We need a lid for the rear of a robot's shoulder joint. It covers a drive board and its wires, and people may brush against it.

Datum: the joint axis is z, positive toward the output. The housing's machined rim is 117 across and 4 wide. It slopes by 20°: z = -41 - 0.364x. A foam gasket on it is 1.3 thick when squeezed. The cast outside of the housing is rough and may stand out a little.

The lid is screwed to four M3 standoffs. Two end at (27.5, ±39.3, -60.1) and two at (-20.3, ±43.5, -43.6). Wires reach back to z = -59 near x = 25, y = 0.

It is wiped with isopropanol and should keep splashes out. 400 lids a year.

Isopropanol can crack some stressed plastics, but polypropylene stands it. At 400 a year a plain two-part injection mould is reasonable, so the lid has 0.7° of draft and no undercuts. The wall is 2 mm, and 1.5 round the screw pockets.

The roof runs parallel to the rim, 15 mm behind it along the axis. Near x = 25 its inside lies at z = -63, which clears the wires by 4 and keeps the lid flat. Its edge is rounded by 5.

Each standoff ends at its own depth below the sloping roof, so a 6.6 mm pocket reaches down to each. The pocket floors are 2 thick with 3.4 holes, and the button heads stay below the surface.

Round the rim runs a bead, 120.4 across and 3.4 high, which hides the gasket. It begins 0.3 behind the machined rim, so the rough casting never holds the lid off its seal.

The model, in build123d:

```python
"""Shoulder lid."""

import math
from types import SimpleNamespace
from build123d import *

SHOULDER_OUT = 135.85
RIM_SLANT = 20
CAP_WALL = 2
CAP_DRAFT = 0.7
CAP_BEAD = 1.4
CAP_POCKET = 6.6
GASKET_FITTED = 1.3
BEAD_GAP, BEAD_H = 0.3, 3.4  # the bead hides the gasket, and stops short of the machined rim, so that the cast outside never meets it
BOARD_T = 1.6
STANDOFF = 20
WIRE_PLATE_T = 1.5
LARGE = SimpleNamespace(
    d=117, wall=4, end=60.5, rim=-41, branch=116, neck=60, spigot=107, spigot_l=11, throat=93, blend=4, reach=SHOULDER_OUT - 60, band=11.5, m=4,
    gear=110, gear_boss=90, gear_pcd=102, gear_screws=12, out=85, out_pcd=77, teeth=64, pilot=56,  # size 25 strain wave gear
    face=59, land=104, gear_top=51, seat=28, gear_back=25, wave_z=39, ledge=15.5,
    stator=85, stack=13, coil=5.5, stator_bore=63, rotor_bore=51, stator_rim=2.2, stack_z=4.5, barrel=93,
    bearing=(25, 37, 7), seal=(28, 37, 4), tube=20, tube_bore=17, tail=27, wall_front=-3, wall_back=-12,
    retainer=(47, 54), star=70, spoke=(5, 3), friction=33, clutch=(39.6, 25.5, 0.5), cones=1, cone=0.2, solenoid=(37, 180),
    hub=33, disc=52, lines=1000, optic=(24, 90), magnet=35, poles=(32, 1.5), sensor=(15.3, 180),
    window=(-36, 10, 50), lead=(9, 40, -20), post_r=48, posts=(55, -55, 115, -115), board=104, flats=(-44, 41), pegs=[],
    ties=[(13, 0, 0), (36, 22, 0)], plate_w=8, plate=[[(36, 22), 55, (11, 30), (13, 0), -55]],
    ring_screw=10, gear_screw=35, out_screw=12, name="large", rated=108, peak=150)  # the motor gives 1.4 x 101 x 0.8 = 113 N m, the gear bears 108
LID = SimpleNamespace(top=-56, edge=5, slanted=True, notch=0, standoffs=[(15, 10), (15, 10), (10,), (10,)])  # the wire plate lies between two standoffs
CLEAR = {3: 3.4, 4: 4.5, 5: 5.5, 6: 6.6, 8: 9}
DOWN, RISE = (0, 0, -1), (0, 0, 1)


def polar(r, angle, z=0):
    return (r * math.cos(math.radians(angle)), r * math.sin(math.radians(angle)), z)


def chamfered(points):
    """A closed outline; a third number at a corner is its chamfer."""
    out = []
    for before, point, after in zip(points[-1:] + points[:-1], points, points[1:] + points[:1]):
        if len(point) == 2:
            out.append(point)
            continue
        for other in (before, after):
            share = point[2] / math.dist(point[:2], other[:2])
            out.append((point[0] + (other[0] - point[0]) * share, point[1] + (other[1] - point[1]) * share))
    return out


def outline(points, plane=Plane.XY):
    return Face(Wire.make_polygon([plane.from_local_coords(p) for p in chamfered(points)]))


def spin(profile, axis=Axis.Z, mode=Mode.ADD):
    """Revolves a half section (radius, height) into the part that is being built."""
    across = Vector(1, 0, 0) if abs(axis.direction.X) < 0.5 else Vector(0, 0, 1)
    plane = Plane(axis.position, x_dir=across, z_dir=across.cross(axis.direction))
    revolve(outline(profile, plane), axis, mode=mode)


def ring(bore, outside, low, high):
    return [(bore / 2, low), (outside / 2, low), (outside / 2, high), (bore / 2, high)]


def rim_plane(height, behind=0):
    """The slanted plane of a housing's rear rim, or one so far behind it; it faces the output."""
    slant = math.radians(RIM_SLANT)
    return Plane((0, 0, height), x_dir=(math.cos(slant), 0, -math.sin(slant)), z_dir=(math.sin(slant), 0, math.cos(slant))).offset(-behind)


def drafted(r, at, low, high):
    """Half section of a cone with the caps' draft, of radius r at one height; it widens toward the output."""
    slope = math.tan(math.radians(CAP_DRAFT))
    return [(0, low), (r + (low - at) * slope, low), (r + (high - at) * slope, high), (0, high)]


def cap_dome(j, cap, inset):
    with BuildPart() as dome:
        spin(drafted(j.d / 2 - 0.2 - inset, j.rim, -110 if cap.slanted else cap.top + inset, 5))
        if cap.slanted:
            split(bisect_by=rim_plane(cap.top, -inset))
        fillet(dome.faces().filter_by(GeomType.PLANE).sort_by(Axis.Z)[0].edges(), cap.edge - inset)
    return dome.part


def board_top(j):
    return j.wall_back - STANDOFF - BOARD_T


def cap_seats(j, cap):
    """The tops of the standoffs that a cap is screwed to."""
    return [polar(j.post_r, a, board_top(j) - sum(tiers) - (len(tiers) - 1) * WIRE_PLATE_T) for a, tiers in zip(j.posts, cap.standoffs)]


def cap_pockets(j, cap, d, behind):
    """Cuts a drafted pocket from each seat backward; with a notch they would run out through the cap's edge, but this lid has none."""
    for angle, (x, y, z) in zip(j.posts, cap_seats(j, cap)):
        with BuildSketch(Plane((x, y, z - behind), x_dir=polar(1, angle), z_dir=DOWN)) as floor, Locations((cap.notch / 2, 0)):
            if cap.notch:
                SlotCenterToCenter(cap.notch, d)
            else:
                Circle(d / 2)
        extrude(floor.sketch, 40, taper=-CAP_DRAFT, mode=Mode.SUBTRACT)


def cap_skin(j, cap):
    """A cap as a solid body, with the bead at its rim and the pockets of its screws."""
    with BuildPart() as skin:
        spin(drafted(j.d / 2 + CAP_BEAD + 0.3, j.rim, -80, 5))
        split(bisect_by=rim_plane(j.rim, BEAD_GAP + BEAD_H))
        add(cap_dome(j, cap, 0))
        split(bisect_by=rim_plane(j.rim, BEAD_GAP), keep=Keep.BOTTOM)
        cap_pockets(j, cap, CAP_POCKET, CAP_WALL)
    return skin.part


def cap_room(j, cap):
    with BuildPart() as room:
        spin(drafted(j.d / 2 + 0.5, j.rim, -80, 5))
        split(bisect_by=rim_plane(j.rim, GASKET_FITTED))
        add(cap_dome(j, cap, CAP_WALL))
        cap_pockets(j, cap, CAP_POCKET + 3, 0)
        for x, y, z in cap_seats(j, cap):
            spin(ring(0, CLEAR[3], z - CAP_WALL, z), Axis((x, y, 0), RISE))
    return room.part


j = LARGE
cap = LID

with BuildPart() as shell:
    add(cap_skin(j, cap))
    add(cap_room(j, cap), mode=Mode.SUBTRACT)

result = shell.part
```
